This sheet is one of a stack of eight, 4 mm high, that forms the rotor of an inductive angle sensor.

- The electronics split each cycle of the signal into 4,096, and need 540,672 counts a turn.
- Round the rotor stand 18 wound poles, 7 wide, with their faces on a diameter of 120.6. Each face has two notches, 1.6 wide and 2.73° apart. Neighbouring poles must differ by a third of a cycle.
- The stack is bonded on a hub of 104.98. A keyway there, 4 wide with its floor at radius 51.2, must set the angle of every sheet.
- Rim true to the hub within 0.01 mm.
- Up to 140 rpm, no torque to carry.
- 12,000 sheets a year.

540,672 / 4,096 makes 132 cycles, so the rim has 132 teeth. On 18 poles that is 7⅓ teeth from pole to pole, which gives the third of a cycle.

The rim is ground to 120 in diameter, 0.3 from the poles. With a tooth pitch of 2.86, notches 1.6 wide leave teeth of 1.26. They are 1.1 deep, so the gap changes from 0.3 to 1.4 as a tooth passes.

The sheets are stamped from 0.5 mm M400-50A, which is bought with its insulating coat. Bore, tab and teeth are cut in one compound die, so they keep their places to each other. Stacking still adds small offsets, so the tips are ground once the stack is on its hub. With 0.02 of play on the hub a sheet can sit 0.01 off centre, so a rim stamped at 120 would be ground to 119.98 or less. The die therefore cuts the rim at 120.1 and the notches 1.15 deep, and grinding brings them to 120 and 1.1. That is 0.05 a side, of which a sheet 0.01 off centre still leaves 0.04 where it is lowest.

The tab is 3.98 wide and reaches to radius 51.4, just short of the keyway's floor, so it sets the angle and not the centre.

The part in CadQuery (millimetres):

```python
"""Fine rotor lamination."""

import cadquery as cq

CLOSE = 0.02  # play of the pilots and keys that locate the resolvers
SHEET_T = 0.5
RESOLVER_TEETH = 132
RESOLVER_ROTOR_D = 120  # once the stack is ground on its hub
GRIND_STOCK = 0.1  # on the rim's diameter
NOTCH_W = 1.6
NOTCH_DEPTH = 1.1  # from the ground rim
TAB_W = 4
ROTOR_TAB_TO = 51.4
HUB_D = 105


def hub_hole():
    """The bore of a resolver rotor, with the tab that clocks it."""
    tab = cq.Workplane("XY", origin=(ROTOR_TAB_TO, 0, 0)).box(
        HUB_D, TAB_W - CLOSE, SHEET_T, centered=(False, True, False)
    )
    return cq.Workplane("XY").circle(HUB_D / 2).extrude(SHEET_T).cut(tab)


notch_length = NOTCH_DEPTH + 0.5
notch_centre = RESOLVER_ROTOR_D / 2 - NOTCH_DEPTH + notch_length / 2

lamination = (
    cq.Workplane("XY")
    .circle((RESOLVER_ROTOR_D + GRIND_STOCK) / 2)
    .extrude(SHEET_T)
    .cut(hub_hole())
    .polarArray(notch_centre, 0, 360, RESOLVER_TEETH)
    .rect(notch_length, NOTCH_W)
    .cutBlind(SHEET_T)
)

result = lamination
```
